This connector joins the shin tube of a prosthetic leg to the ankle, and lets the fitter tilt one against the other by at least 6° each way. Zero is the centre of the ankle's dome; heights run up the leg.

The dome has a radius of 25 and ends at height 22. On it stands a pyramid up to 34, 16 across its flats at the tip and 19.5 over the corners, with the flats undercut by 14°. Four M8 set screws, 90° apart, must press squarely on the middle of the flats, at height 29.5 and 6.9 off the axis. The connector has to stay above height 18 to clear the ankle when tilted.

The tube is 30 mm outside with a 2 mm wall. Its lower end is at height 42, and it is never taken out again. Loads are 187.5 N m and 1,226 N at each step, outdoors. 800 a year.

Screws square to undercut flats slope down by 14° toward the outside. Tightened, they draw dome and seat together, so the joint carries moment without play. The seat is therefore a true sphere of 25 mm radius, from the rim at height 18 in to a 22 mm throat.

Above the throat the inside widens to 27 mm. The tightest tilt is toward a corner: at 6° the pyramid's tip swings to 34 × sin 6° + 9.75 × cos 6° = 13.25 mm off the axis, which leaves 0.2 mm.

Outside, the body swells to 42 mm where the screws pass, for nearly 8 mm of thread each. It then slims to 34 mm round the tube, a wall of 2 mm. Smooth curves join the two, with no step to concentrate stress.

The tube is bonded 26 mm deep into a 30.05 mm bore, against a shoulder. Everything but the four screw holes is round, so I turn it from 7075-T6, tap the holes in a jig and anodise it.

CAD program (FreeCAD, mm):

```python
"""Receiver."""

import math
import FreeCAD as App
import Part
from FreeCAD import Vector

DOME_R = 25
DOME_TOP = 22
PYRAMID_H = 12
PYRAMID_AF = 16
PYRAMID_FLAT_H = 9
UNDERCUT = 14
MOUTH = 18  # from the dome's centre to the receiver's rim
RECEIVER_H = 50
RECEIVER_RIM_D = 36
RECEIVER_D = 42
RECEIVER_NECK_D = 34
THROAT_D, CHAMBER_D, CHAMBER_Z, TUBE_SEAT, BULGE = 22, 27, 15, 24, (12, 18)
THROAT_Z = math.sqrt(DOME_R ** 2 - THROAT_D ** 2 / 4) - MOUTH
TUBE_BORE = 30.05
ALIGN_D = 8


def radius_arc(start, end, radius):
    """An arc in the XZ plane that bows to the left of its way for a positive radius, to the right for a negative one."""
    chord = end - start
    sagitta = abs(radius) - math.sqrt(radius ** 2 - (chord.Length / 2) ** 2)
    bow = Vector(-chord.z, 0, chord.x).normalize() * math.copysign(sagitta, radius)
    return Part.Arc(start, (start + end) * 0.5 + bow, end)


def half_section(points):
    """Half a section through a round piece, from (diameter, z); a third figure is the radius of an arc from the point before."""
    edges = []
    for a, b in zip(points, [*points[1:], points[0]]):
        ends = Vector(a[0] / 2, 0, a[1]), Vector(b[0] / 2, 0, b[1])
        curve = radius_arc(*ends, b[2]) if len(b) > 2 else Part.LineSegment(*ends)
        edges.append(curve.toShape())
    return Part.Face(Part.Wire(edges))


def hole(at, along, d, depth):
    return Part.makeCylinder(d / 2, depth, at, along)


PYRAMID_TIP = DOME_TOP + PYRAMID_H
LEAN = math.tan(math.radians(UNDERCUT))


def on_dome(z):
    return 2 * math.sqrt(DOME_R ** 2 - z ** 2), z


def screw_seat(turn):
    """Where an alignment screw meets its flat, seen from the dome's centre; z points out along the screw."""
    flat = App.Placement(Vector(PYRAMID_AF / 2 - PYRAMID_FLAT_H / 2 * LEAN, 0, PYRAMID_TIP - PYRAMID_FLAT_H / 2),
                         App.Rotation(Vector(0, 1, 0), 90 + UNDERCUT))
    return App.Placement(Vector(0, 0, 0), App.Rotation(Vector(0, 0, 1), turn)) * flat


def receiver_with(outside):
    """Turns a receiver, rim at z = 0, with its dome seat and tube bore, and taps the four slanted holes."""
    section = half_section([(on_dome(MOUTH)[0], 0, DOME_R), (RECEIVER_RIM_D, 0), *((RECEIVER_D, z) for z in BULGE), *outside,
                            (TUBE_BORE + 1, RECEIVER_H), (TUBE_BORE, RECEIVER_H - 0.5),
                            (TUBE_BORE, TUBE_SEAT), (CHAMBER_D, TUBE_SEAT), (CHAMBER_D, CHAMBER_Z), (THROAT_D, THROAT_Z + 0.5), (THROAT_D, THROAT_Z)])
    body = section.revolve(Vector(0, 0, 0), Vector(0, 0, 1), 360)
    for turn in range(0, 360, 90):
        seat = screw_seat(turn)
        at = seat.Base - Vector(0, 0, MOUTH)
        along = seat.Rotation.multVec(Vector(0, 0, 1))
        body = body.cut(hole(at, along, ALIGN_D, RECEIVER_D / 2))
    return body


receiver = receiver_with([(RECEIVER_D - 3, 24, -14), (RECEIVER_NECK_D, 35, 28), (RECEIVER_NECK_D, RECEIVER_H - 0.5),
                          (RECEIVER_NECK_D - 1, RECEIVER_H)])

result = receiver
Part.show(result)
```
